Each wing of a transforming toy hangs from the roof on two plastic links. A pin is needed for the roof end of each link.

Heights along the pin, from the underside of a plate that closes the joint:
- plate, 0 to 1.5 mm, a loose bore;
- link, 1.6 to 10.6 mm, which swings 70° on the pin every few seconds;
- boss in the ABS roof, from 10.8 mm upward and more than 12 mm deep, in which the pin is held fast.

The bores will be made to suit the pin's diameter. If a child lifts the toy by a wing tip, each pin takes a bending moment of up to 0.28 N·m. It must go in with a simple press, and must not scrape the plastic. The toy is used indoors. Four pins a toy make 400,000 a year.

Bending decides the diameter. If the plate gives no help, the whole 0.28 N·m acts where the pin enters the roof. At 3 mm the stress is 280 / 2.65 mm³ = 106 MPa, easy for plain carbon steel even when the toy is jerked. At 2 mm it would be about 360 MPa, close to bending the pin for good.

The pin is 18 mm long. That puts its lower end level with the plate's underside and leaves 7.2 mm in the roof's boss, more than twice the diameter, to hold it upright.

It is a plain cylinder with a 0.3 mm chamfer at each end, so it enters the plastic without shaving it, and either end can be formed the same way. At 400,000 a year, cold-formed wire wastes almost nothing, where turning would make chips. The grip in the roof comes from a knurl rolled on afterwards; the link runs on the smooth part.

The part in CadQuery (millimetres):

```python
"""Link pin."""

import cadquery as cq

SHAFT_CHAMFER = 0.3
SHAFT_LENGTHS = {"short_pin": 8, "ankle_pin": 11, "wing_pin": 13, "gear_pin": 17, "link_pin": 18, "gear_shaft": 21.5, "roof_pin": 25, "drive_axle": 29, "cross_pin": 31, "rear_axle": 91}
LINK_PIN_D = 3
length = SHAFT_LENGTHS["link_pin"]
d = LINK_PIN_D

# drawn without its knurls
pin = (
    cq.Workplane("XY")
    .circle(d / 2)
    .extrude(length)
    .edges("%CIRCLE")
    .chamfer(SHAFT_CHAMFER)
)

result = pin
```
